On the rim of a porthole's lid, this piece takes the clamping force of a swinging 8 mm bolt, up to 1,250 N towards the wall, and 4,000 a year are needed in a metal that can be welded to stainless steel and left in salt spray. Heights count from the edge of the lid's skirt: the lid is 229 mm across and 18 mm high with a 7 mm outer corner, the upright bolt stands 14 mm outside the skirt and pivots 8 mm up, and its knob, with a 19 mm round foot, bears 21 mm up. The bolt swings in from outside and may lean up to 12 degrees past upright, a knob one turn (1.25 mm) slack must not slide off, and the bolt's anchorage below, 26 mm wide, reaches 13.5 mm up, or 14 mm at the two washers beside the bolt's eye, and needs 1 mm or more of clearance.

The bolt enters sideways, so the piece is a slotted plate on a bracket, investment cast in stainless steel 316 and welded to the lid. The slot is 10 mm wide for the 8 mm bolt, and ends 6.5 mm inboard of its axis, which stops the bolt at about 11 degrees of lean.

The plate is 6 mm thick, from 15 to 21 mm up, and so clears the anchorage by 1.5 mm; a recess 0.8 mm deep in its underside clears the washers by 1.8 mm. Two tapering ribs carry it down the skirt, where they are 3 mm wide across the piece but, as they slant, 2.1 mm thick, and its root widens to 42 mm over the lid's corner. Where the ribs end, the lever is 8.5 mm and the section about 30 × 5.2 mm: 1,250 × 8.5 / 135 mm³ = 79 MPa.

The tips curl up by about 2 mm round a flat seat of 20 mm diameter. That lip stands higher than one turn of the knob, so a slack knob stays in place.

CAD program (CadQuery, mm):

```python
"""Fork. x points away from the lid, from the bolt's axis. The tips curl up, so that a slack knob can't slide off.

z = 0 is the plate's underside, 15 mm above the edge of the lid's skirt. LID_Z and FORK_Z count from a level 6 mm below that edge.
"""

import math

import cadquery as cq

LID_D = 229
LID_Z = 6
LID_H = 18
LID_T, LID_BEND = 3, 4
LAP_R = 107  # the fork laps over the lid's corner to this radius from the lid's centre
EDGE_R = 0.8
CLAMP_R = 128.5
FORK_Z, FORK_T, FORK_W, FORK_ROOT, FORK_WAIST = 21, 6, 31, 42, 11
FORK_BEND, FORK_TIP, FORK_CURL, RIB_T, RIB_END, COVE_R = 3, 9.5, 2, 3, 8.5, 3
SLOT_W, SLOT_END, SEAT_R, RECESS_R, RECESS_H = 10, 6.5, 10, 11.5, 0.8


def round_corner(sketch, point, radius):
    """Fillet the sketch's corner that lies nearest this point."""
    sketch.reset().vertices(cq.selectors.NearestToPointSelector((*point, 0))).fillet(radius).reset()


def both_sides(points):
    """Half an outline, with its mirror image across x."""
    return [(x, -y) for x, y in points] + points[::-1]


def lid_form():
    """The lid's outside as a solid; z = 0 is the edge of the skirt."""
    return cq.Workplane("XY").circle(LID_D / 2).extrude(LID_H).edges(">Z").fillet(LID_BEND + LID_T)


side, root, slot, skirt = FORK_W / 2, FORK_ROOT / 2, SLOT_W / 2, LID_D / 2 - CLAMP_R
back, foot, end = skirt - 12, LID_Z + 1 - FORK_Z, FORK_TIP + 2
edge = [(back, root), (skirt - 3, root), (-FORK_WAIST, side - 0.5), (0, side + 0.5), (FORK_TIP + 3, slot + 2), (FORK_TIP - 4, slot), (slot - SLOT_END, slot)]

outline = both_sides(edge)
plan = cq.Sketch().polygon(outline + outline[:1])
for (x, y), radius in zip(edge[1:], (4, 8, 11, 2.2, 4)):
    round_corner(plan, (x, y), radius)
    round_corner(plan, (x, -y), radius)
plan.push([(slot - SLOT_END, 0)]).circle(slot, mode="s").reset()

profile = cq.Sketch().polygon([
    (back, foot), (skirt, foot), (-RIB_END, 0), (FORK_BEND, 0), (end, FORK_T - 1),
    (end, FORK_T + FORK_CURL + 1), (FORK_BEND + 1, FORK_T), (back, FORK_T), (back, foot),
])
for point in ((-RIB_END, 0), (FORK_BEND, 0), (FORK_BEND + 1, FORK_T)):
    round_corner(profile, point, 6)

fork = (
    cq.Workplane("XY").placeSketch(plan).extrude(LID_H, both=True)
    .intersect(cq.Workplane("XZ").placeSketch(profile).extrude(root, both=True))
)
fork = fork.edges("not |Y").filter(lambda e: e.Center().z > FORK_T - 0.01).fillet(EDGE_R)

# a hollow that leaves a rib at each side, and a cove that blends into the skirt
cove_x = skirt + 1 + COVE_R
cove_mid = COVE_R * math.sqrt(0.5)
cove = (
    cq.Workplane("XZ")
    .moveTo(cove_x - LID_H, -COVE_R)
    .lineTo(cove_x - COVE_R, -COVE_R)
    .threePointArc((cove_x - cove_mid, cove_mid - COVE_R), (cove_x, 0))
    .lineTo(cove_x - LID_H, 0)
    .close()
    .revolve(360, (-CLAMP_R, 0, 0), (-CLAMP_R, 1, 0))
)
hollow = (
    cq.Workplane("XY")
    .polyline(both_sides([(x, y - RIB_T) for x, y in edge[:4]]))
    .close()
    .extrude(foot)
    .cut(cove)
)

# the knob's seat
seat = cq.Workplane("XY", origin=(0, 0, FORK_T)).circle(SEAT_R).extrude(2 * FORK_CURL)

result = (
    fork.cut(hollow)
    .cut(cq.Workplane("XY").circle(RECESS_R).extrude(RECESS_H, both=True))
    .cut(seat)
    .cut(lid_form().translate((-CLAMP_R, 0, LID_Z - FORK_Z)))
    .cut(cq.Workplane("XY", origin=(-CLAMP_R, 0, 0)).circle(LAP_R).extrude(2 * LID_H, both=True))
)
```
